- Keeps spilled product off the bolt heads in the shoulder hub of a robot's lower arm.
- Datum: the shoulder axis, with x along the arm and angles counted from x.
- Hub face: flat, 350 mm across, with a nose that reaches y = -222 at x = 32 and y = -210 at x = 72.
- Threads in the face: four M6 at radius 158, at 150°, 195°, 240° and 285°.
- Bolts: fifteen counterbores of 26 mm, with their heads below the face. Nine are at radius 120 (22° and 16° to each side of it, repeated every 120°); six are at radius 88.
- A boss 78 mm across stands on the face at (40, 159).
- A gas cylinder sweeps across, 8.5 mm above the face.
- No load but dust and an occasional knock.
- 300 a year.

The gas cylinder leaves 8.5 mm for cover and screw heads together. A flat 3.04 mm steel sheet with low button heads of 3.3 mm takes 6.3 mm, which leaves about 2 mm. A pressed or flanged lid would use up that gap, and a flat one needs no tool: it is laser-cut, deburred and painted.

The rim follows the round hub about 2 mm inside its edge, drifts out until it is level with that edge (at most 0.3 mm past it) just before the nose, and runs out over the nose. Near the boss it turns in and leaves some 13 mm free. Three of the four 6.6 mm holes lie along the round side, about 15 mm from the rim; the fourth, at 285°, lies at the root of the nose, some 38 mm from it.

The cover has one gap. On the side toward the arm's beam, the counterbores at 22° and 38° reach up to 8 mm past its edge. Dust can collect there and has to be brushed out before those two bolts are undone.

The model, in build123d:

```python
"""Hub cover."""

import math
from collections import namedtuple
from build123d import *

CLEARANCE = {3: 3.4, 4: 4.5, 5: 5.5, 6: 6.6, 8: 9, 10: 11, 12: 13.5, 16: 17.5, 20: 22}


def polar(radius, angle, centre=(0, 0)):
    return centre[0] + radius * math.cos(math.radians(angle)), centre[1] + radius * math.sin(math.radians(angle))


THIN = 3.04
HUB_COVER_SCREWS = [polar(158, a) for a in (150, 195, 240, 285)]


def contour(points):
    """A closed wire through (x, y) or (x, y, corner radius)."""
    stops = []
    for before, here, after in zip(points[-1:] + points[:-1], points, points[1:] + points[:1]):
        p = Vector(*here[:2])
        if len(here) < 3 or not here[2]:
            stops.append([p])
            continue
        u, v = (Vector(*before[:2]) - p).normalized(), (Vector(*after[:2]) - p).normalized()
        half = math.acos(u.dot(v)) / 2
        run, rise = here[2] / math.tan(half), here[2] / math.sin(half) - here[2]
        stops.append([p + u * run, p + (u + v).normalized() * rise, p + v * run])
    edges = []
    for here, after in zip(stops, stops[1:] + stops[:1]):
        edges += [Edge.make_three_point_arc(*here)] if len(here) == 3 else []
        edges += [Edge.make_line(here[-1], after[0])] if (here[-1] - after[0]).length > 1e-6 else []
    return Wire(edges)


def outline(points):
    face = Face(contour(list(points)))
    return face if face.normal_at().Z > 0 else Face(contour(list(points)[::-1]))


Blank = namedtuple("Blank", "thick rim holes windows", defaults=((),))  # holes: x, y, diameter, and "tap" or "ream" if they are finished later


def plain(points, size):
    return [(x, y, CLEARANCE[size]) for x, y in points]


HUB_COVER = Blank(THIN, [(-104, 138, 8), *[(*polar(187, a), 166) for a in (157, 202, 247)], (12, -176, 30), (34, -217, 5), (69, -207, 5), (80, -150, 30),
                         (138, -98, 10), (140, 10, 40), (80, 108, 30), (-40, 104, 60)], plain(HUB_COVER_SCREWS, 6))
blank = HUB_COVER

with BuildPart() as plate:
    with BuildSketch():
        add(outline(blank.rim))
        for window in blank.windows:
            add(outline(window), mode=Mode.SUBTRACT)
        for x, y, d, *_ in blank.holes:
            with Locations((x, y)):
                Circle(d / 2, mode=Mode.SUBTRACT)
    extrude(amount=blank.thick)

result = plate.part
```
